Four uprights join the three decks of a laboratory tube rack and are its only feet. Measure heights from the bench. Each deck has a horizontal rim of 3.2 mm steel wire, with its axis at 2.1, 37.6 and 73.1 mm, and the three outer faces lie in one vertical plane. The upright stands outside that plane, where there is 6 mm of room, and must be joined to all three rims. No other brace keeps the decks square. If the base is held and the top is shoved sideways with 100 N, each upright takes about 25 N and must not stay bent. The rack must stand steady on a flat bench, and goes through freezers, steam at 121 °C and wet cleaning. Production is 40,000 uprights a year.

With no diagonals, the joints to the rims decide the strength. The post is S355 wire of 3.2 mm, the same as the rims, straightened and cut to 75.2 mm. If the rims held it square, 25 N over a 35.5 mm storey would give 25 x 35.5 / 2 = 444 N mm, or 138 MPa in the wire. The middle joint takes the bending of both storeys, so it sees more; I estimate up to 340 MPa, only just under the steel's yield of 355 MPa, to be tested.

Each joint is therefore a deep resistance weld. The rim sinks 0.8 mm into the post's side and leaves a saddle with a small bead of flash. Leaving out the flash, the shared patch is 2.8 mm wide, against 1.9 mm for a 0.3 mm weld, and so about three times as strong in bending.

The post ends 0.5 mm below the lowest rim, which keeps that rim off the bench. Both ends have a 0.4 mm chamfer, so the epoxy coat has no sharp edge to cover.

The part in build123d (millimetres):

```python
"""Post. As welded: each frame has sunk into its -x side."""

from build123d import *

HEAVY = 3.2  # frames and posts
POST_CHAMFER = 0.4
POST_SET_DOWN = 0.8  # these twelve welds alone keep the decks square; drawn all in the post
FLASH_D = 3.8  # the bead of metal that a post weld squeezes out, as part of a ball
DECK_PITCH = 35.5
FOOT = 0.5  # the posts stand out this far below the base frame and above the top one
DECK_Z = [FOOT + HEAVY / 2 + k * DECK_PITCH for k in range(3)]
POST_L = 2 * DECK_PITCH + HEAVY + 2 * FOOT
POST_OFFSET = HEAVY - POST_SET_DOWN  # from the frame wire's axis

with BuildPart() as post:
    with BuildSketch():
        Circle(HEAVY / 2)
    extrude(amount=POST_L)
    chamfer(post.edges().filter_by(GeomType.CIRCLE), POST_CHAMFER)
    with Locations([(-POST_OFFSET / 2, 0, z) for z in DECK_Z]):
        Sphere(FLASH_D / 2, rotation=(0, 90, 0))
    with Locations([(-POST_OFFSET, 0, z) for z in DECK_Z]):
        Cylinder(HEAVY / 2, 2 * HEAVY, rotation=(90, 0, 0), mode=Mode.SUBTRACT)

result = post.part
```
